A robot's cables rise through a fixed steel tube on its swing axis and twist by half a turn each way as it swings. Both mouths of the tube need something that keeps the cables off the steel edges.

The tube has a bore of 80, with a chamfer of 1 at each mouth. Its upper end is open, 90 across outside, and a steel arm passes 7 mm above it. Its lower end stands in a cast floor: there the way in is a rough hole of 84, 15 mm long, before the tube's bore begins.

The bundle is about 40 across; leave a clear way of at least 65. The part must stay put without screws, since nobody can reach the lower one once the robot stands. We would like one part for both ends. That makes 300 a year.

Cables that rub through a twist want a smooth, slippery mouth with no sharp edge, so I turn the bush from acetal. Its bore is 68, and all its edges have a chamfer of 2, but for those of the ring's groove, which no cable touches.

The body is 79.6 across, 0.4 under the tube's bore, and a rubber O-ring 75 x 3 holds it there. A plain press of 0.1 does not last: on this diameter acetal shrinks about 0.008 mm more than steel for each degree, so some 12 degrees below the temperature at which it was fitted the grip is gone, and the lower bush can drop out. The ring's groove is 75.2 across at its root, 4 wide, its middle 27 from the flange. The tube's bore squeezes the ring by 0.6, and still by over 0.4 when it is 40 degrees colder. Free in its groove the ring is 81.2 across, so it passes the rough hole and enters the tube's chamfer, which is 82 at the mouth.

The body is 40 long because of the lower end: 15 mm pass the rough hole there without touching, and 25 still enter the tube, 22 of them between the chamfers, with the ring in their middle. At the top all 40 enter, 37 between the chamfers.

A flange of 94 x 5 stops it at the right depth. It covers the cast hole of 84 by 5 all round and hides the edge of the tube's upper end. Under the steel arm 2 mm remain.

At 300 a year, turning and parting off the bar needs no mould.

The model, in CadQuery:

```python
"""Tube bush."""

import cadquery as cq

TUBE_BORE = 80
BUSH_D = 94
BUSH_T = 5
BUSH_L = 40
BUSH_BORE = 68
RING_GROOVE = (75.2, 4, 25)  # root, width, lower flank, for an O-ring 75 x 3 that holds the bush in the tube
EDGE = 2

bush = (
    cq.Workplane("XY", origin=(0, 0, -BUSH_T))
    .circle(BUSH_D / 2)
    .extrude(BUSH_T)
    .faces("|Z")
    .edges()
    .chamfer(EDGE)
)
sleeve = (
    cq.Workplane("XY")
    .circle((TUBE_BORE - 0.4) / 2)
    .extrude(BUSH_L)
    .faces(">Z")
    .edges()
    .chamfer(EDGE)
)
bush = (
    bush.union(sleeve)
    .faces(">Z")
    .workplane()
    .hole(BUSH_BORE)
    .faces("<Z or >Z")
    .edges(cq.selectors.RadiusNthSelector(0))
    .chamfer(EDGE)
)

root, width, flank = RING_GROOVE
groove = (
    cq.Workplane("XY")
    .workplane(offset=flank)
    .circle(TUBE_BORE / 2)
    .circle(root / 2)
    .extrude(width)
)

result = bush.cut(groove)
```
